This is the fixed housing in which a driven wheel's shaft turns. Datum: the wheel's mounting face, distances inboard.

The shaft's 170 mm flange ends at 16 mm. Behind it come a 70 × 90 × 10 seal at 20 mm and two taper bearings, 50 × 90 × 21.75, at 32 to 53.75 and 65 to 86.75 mm. The cones are set by a nut on the shaft. A gearbox joins at 102 mm: 210 mm outside, 160 mm pilot, six M8 screws on 186 mm, sealed by an O-ring of 83 mm radius. The vehicle offers a flat ring at 58 mm, with a 210.6 mm bore and eight M12 threads on 240 mm.

The wheel carries 4.3 kN at 115 mm. In a skid 3.4 kN acts sideways at the tyre's foot, 388 mm below. Mud, hosing. Four needed.

Everything here is round and shares one axis, so it is turned from S355 hollow bar. Steel also expands with the bearing cups, which keeps them tight when the drive is warm.

Both cups are pressed into 89.95 mm seats against a central shoulder of 80 mm bore, 11.25 mm wide. Back to back like this, they resist the skid's tilting moment best, and the shaft nut can set them. The seal shares the front seat's diameter. The nose starts at 17 mm, so only a 1 mm gap to the turning flange lets mud toward the seal.

A 270 mm flange, 14 mm thick, meets the vehicle's ring at 58 mm with eight 13.5 mm holes. Tilting of 3.4 × 0.388 + 4.3 × 0.057 = 1.6 kN m puts 3.3 kN on the worst screw. Behind it the 210 mm body passes through the ring and ends at 102 mm, with the 160 mm pilot bore and six M8 threads, 21 mm deep.

The part in CadQuery (millimetres):

```python
"""Hub housing."""

import math
import cadquery as cq

PITCH = {3: 0.5, 4: 0.7, 5: 0.8, 6: 1, 8: 1.25, 10: 1.5, 12: 1.75}
CLEAR = {3: 3.4, 4: 4.5, 5: 5.5, 6: 6.6, 8: 9, 10: 11, 12: 13.5}


def polar(radius, angle):
    return radius * math.cos(math.radians(angle)), radius * math.sin(math.radians(angle))


def circle_of(diameter, count, first=0):
    return [polar(diameter / 2, first + 360 * k / count) for k in range(count)]


HUB_T = 16
HUB_GAP = 1
TAPER_SEAT = 89.95
TAPER_T = 21.75
TAPER_CUP = 17
CONE_Z = 32
CUP_GAP = 11.25
CUP_ZS = (CONE_Z + TAPER_T, CONE_Z + TAPER_T + CUP_GAP)
DRIVE_D, DRIVE_FLANGE_D, DRIVE_FLANGE_Z, DRIVE_SEAT_Z, DRIVE_PILOT = 210, 270, 44, 58, 160
REDUCER_Z = 102
DRIVE_SCREWS = circle_of(240, 8, 22.5)
TIE_SCREWS = circle_of(186, 6)
TIE_SIZE, TIE_DEPTH = 8, 21
TIE_DRILLED = TIE_DEPTH + math.ceil(2.5 * PITCH[TIE_SIZE])  # depth of the core hole
HUB_HOUSING = [(TAPER_SEAT / 2, HUB_T + HUB_GAP, 1), (60, HUB_T + HUB_GAP, 1), (60, DRIVE_FLANGE_Z), (DRIVE_FLANGE_D / 2, DRIVE_FLANGE_Z, 1), (DRIVE_FLANGE_D / 2, DRIVE_SEAT_Z, 1), (DRIVE_D / 2, DRIVE_SEAT_Z),
               (DRIVE_D / 2, REDUCER_Z, 1), (DRIVE_PILOT / 2, REDUCER_Z, 1), (DRIVE_PILOT / 2, CUP_ZS[1] + TAPER_CUP), (TAPER_SEAT / 2, CUP_ZS[1] + TAPER_CUP, 1), (TAPER_SEAT / 2, CUP_ZS[1]),
               (40, CUP_ZS[1]), (40, CUP_ZS[0]), (TAPER_SEAT / 2, CUP_ZS[0])]


def corners(profile):
    """The points of a half section with its chamfers cut."""
    points = []
    for before, point, after in zip(profile[-1:] + profile, profile, profile[1:] + profile[:1]):
        here = cq.Vector(*point[:2])
        ends = [here + (cq.Vector(*other[:2]) - here).normalized() * point[2] for other in (before, after)] if len(point) > 2 else [here]
        points += [(end.x, end.y) for end in ends]
    return points


def drills(points, z, diameter, depth):
    return cq.Workplane("XY", origin=(0, 0, z)).pushPoints(points).circle(diameter / 2).extrude(depth)


result = (
    cq.Workplane("XZ")
    .polyline(corners(HUB_HOUSING))
    .close()
    .revolve(360, (0, 0), (0, 1))
    .cut(drills(DRIVE_SCREWS, DRIVE_FLANGE_Z, CLEAR[12], DRIVE_SEAT_Z - DRIVE_FLANGE_Z))
    .cut(drills(TIE_SCREWS, REDUCER_Z, TIE_SIZE, -TIE_DEPTH))
    .cut(drills(TIE_SCREWS, REDUCER_Z, TIE_SIZE - PITCH[TIE_SIZE], -TIE_DRILLED))
)
```
